We need the outer cover of a swinging gear case that carries a drive wheel. It closes the gear room, supports the shafts and forms one pivot of the arm.

Datum: output axis at x = y = 0, motor's face at z = 0, wheel toward +z.
- The case ends at z = 15. At z = 0 its outline has a radius of 14.5 mm round the motor axis (x = -55.8) and 19.7 mm round the output axis; 1° of draft makes both 0.26 mm less at z = 15. Bosses for 2.2 mm screws: (-66.4, 0), (-28.8, ±16.8), (21.5, 0).
- Steel pins, 2 mm, at x = -37.8 and -19.8, end at z = 17.1. Their gears end at z = 10.3 and 14.3.
- The output gear ends at z = 14.3. Its 7.85 mm axle runs in a bronze bush, 8 x 10 x 5 mm; its far end is held at z = 8.
- The wheel turns from z = 20.5 outward.
- The arm pivots at x = -55.8 in an 8.3 mm hole through a 1.8 mm wall that starts at z = 20.1.

The wheel takes 6 N of weight and 4.8 N of traction at z = 28. Dusty floors; 100,000 a year.

Gear centres and a loaded bush ask for a stiff, true part, so I mould it in nylon with 30% glass.

A 2 mm plate follows the case's outline at z = 0, 0.25 mm inside it, and so lies flush with the drafted case at the joint. Four screws hold it. Blind bores of 2.05 mm take the pins' ends and shut the pins in. The bosses round them reach down to 0.2 mm from the gears and so limit their end play.

The bush is pressed into a 9.92 mm bore, from z = 15.2 to 20.2, against a shoulder. It sits as near the wheel as the 0.3 mm gap allows, because the wheel overhangs. Weight and traction make 7.7 N, so the bush carries 7.7 x 20 / 9.7 = 16 N and some tooth load, about 0.5 MPa on 8 x 5 mm.

The pivot is a moulded stub of 8 mm that passes through the wall. It is cored from inside to a wall of about 1.5 mm against sink marks. A 10.6 mm collar behind it keeps 0.5 mm from the wall.

The part in CadQuery (millimetres):

```python
"""Wheel case cap."""

import math
import cadquery as cq

WALL = 2.0
GAP = 0.3
DRAFT = 1.0
BOSS = 6.0
SMALL_CLEAR = 2.5
LEAD_IN = 0.4
MODULE = 0.6
PINION_T = 12
WHEEL_T = 48
OUTPUT_T = 54
STAGE, LAST_STAGE = MODULE * (PINION_T + WHEEL_T) / 2, MODULE * (PINION_T + OUTPUT_T) / 2
GEAR_U = (-LAST_STAGE - STAGE, -LAST_STAGE)  # the two idlers, from the output axis
WHEEL_MOTOR_U = GEAR_U[0] - STAGE
GEAR_W = (2.8, 6.8)
GEAR_L = 7.5
CASE_H = 15
CASE_R = 19.7
NOSE_R = 14.5
TAIL_U = 21.5
WAIST_U, WAIST_V = GEAR_U[0] + STAGE / 2, 16.8
PIN_D, PIN_L, PIN_FOOT = 2, 16, 1.1
AXLE_D = 8
HUB_W = 20.5
BUSH_D = 10
BUSH_L = 5
CASE_X = 88
TRUNNION_D = 8
WELL = [(87.6, -51.5), (107.9, -51.5), (107.9, -15), (125.5, -15), (125.5, 54), (87.6, 54)]


def discs(points, d, z0, z1, draft=DRAFT):
    """Round bosses, true at z0, narrowing by the draft toward z1."""
    plane = cq.Plane(origin=(0, 0, z0), xDir=(1, 0, 0), normal=(0, 0, z1 - z0))
    return cq.Workplane(plane).pushPoints(points).circle(d / 2).extrude(abs(z1 - z0), taper=draft)


def holes(points, d, z0, z1):
    return discs(points, d, z0, z1, 0)


def lead_in(x, d, mouth, way):
    """Chamfers the mouth of a bore that runs up (1) or down (-1) from there."""
    cone = cq.Solid.makeCone(
        d / 2 + LEAD_IN, d / 2 - 0.1, LEAD_IN + 0.1, cq.Vector(x, 0, mouth), cq.Vector(0, 0, way)
    )
    return cq.Workplane(obj=cone)


def case_outline(motor_u, z, inset=0.0):
    nose, wide = NOSE_R - inset, CASE_R - inset
    lean = math.asin((CASE_R - NOSE_R) / (WAIST_U - motor_u))
    dx, dy = -math.sin(lean), math.cos(lean)
    return (
        cq.Workplane("XY", origin=(0, 0, z))
        .moveTo(0, -wide)
        .threePointArc((wide, 0), (0, wide))
        .lineTo(WAIST_U, wide)
        .tangentArcPoint((WAIST_U + wide * dx, wide * dy), relative=False)
        .lineTo(motor_u + nose * dx, nose * dy)
        .threePointArc((motor_u - nose, 0), (motor_u + nose * dx, -nose * dy))
        .lineTo(WAIST_U + wide * dx, -wide * dy)
        .tangentArcPoint((WAIST_U, -wide), relative=False)
        .close()
    )


def case_screws(motor_u):
    return [(motor_u - 10.6, 0), (WAIST_U, WAIST_V), (WAIST_U, -WAIST_V)]


def gear_cap(motor_u, boss_d, bore):
    """The plate with three of its screw holes, the pins' bosses and the bored boss of the output axle."""
    top = CASE_H + WALL
    pins = [(u, 0) for u in GEAR_U]
    body = case_outline(motor_u, CASE_H, 0.25).extrude(WALL, taper=DRAFT)
    for u, level in zip(GEAR_U, GEAR_W):
        body = body.union(discs([(u, 0)], 5, CASE_H, level + GEAR_L + 0.2))
    body = body.union(discs(pins, 4.6, top, PIN_FOOT + PIN_L + 1.3))
    body = body.cut(holes(pins, PIN_D + 0.05, 0, PIN_FOOT + PIN_L + 0.15))
    for end in (GEAR_W[1] + GEAR_L + 0.2, HUB_W - GAP):
        body = body.union(discs([(0, 0)], boss_d, CASE_H, end))
    body = body.cut(holes([(0, 0)], bore, 0, HUB_W))
    for u, level in zip(GEAR_U, GEAR_W):
        body = body.cut(lead_in(u, PIN_D + 0.05, level + GEAR_L + 0.2, 1))
    return body.cut(holes(case_screws(motor_u), SMALL_CLEAR, CASE_H, top))


top, wall = CASE_H + WALL, WELL[1][0] - CASE_X
motor = [(WHEEL_MOTOR_U, 0)]

cap = (
    gear_cap(WHEEL_MOTOR_U, BUSH_D + 3.6, AXLE_D + 0.4)
    # the axle's bush is pressed in, down to a shoulder
    .cut(holes([(0, 0)], BUSH_D - 0.08, HUB_W - GAP - BUSH_L, HUB_W))
    .cut(lead_in(0, BUSH_D - 0.08, HUB_W - GAP, -1))
    .union(discs([(TAIL_U, 0)], BOSS - 0.5, CASE_H, top))
    .cut(holes([(TAIL_U, 0)], SMALL_CLEAR, CASE_H, top))
    # outer trunnion
    .union(discs(motor, TRUNNION_D + 2.6, top, wall - GAP))
    .union(discs(motor, TRUNNION_D, wall - GAP, wall + 2.6, 0))
    .cut(discs(motor, TRUNNION_D - 3, CASE_H, wall + 1))
)

result = cap
```
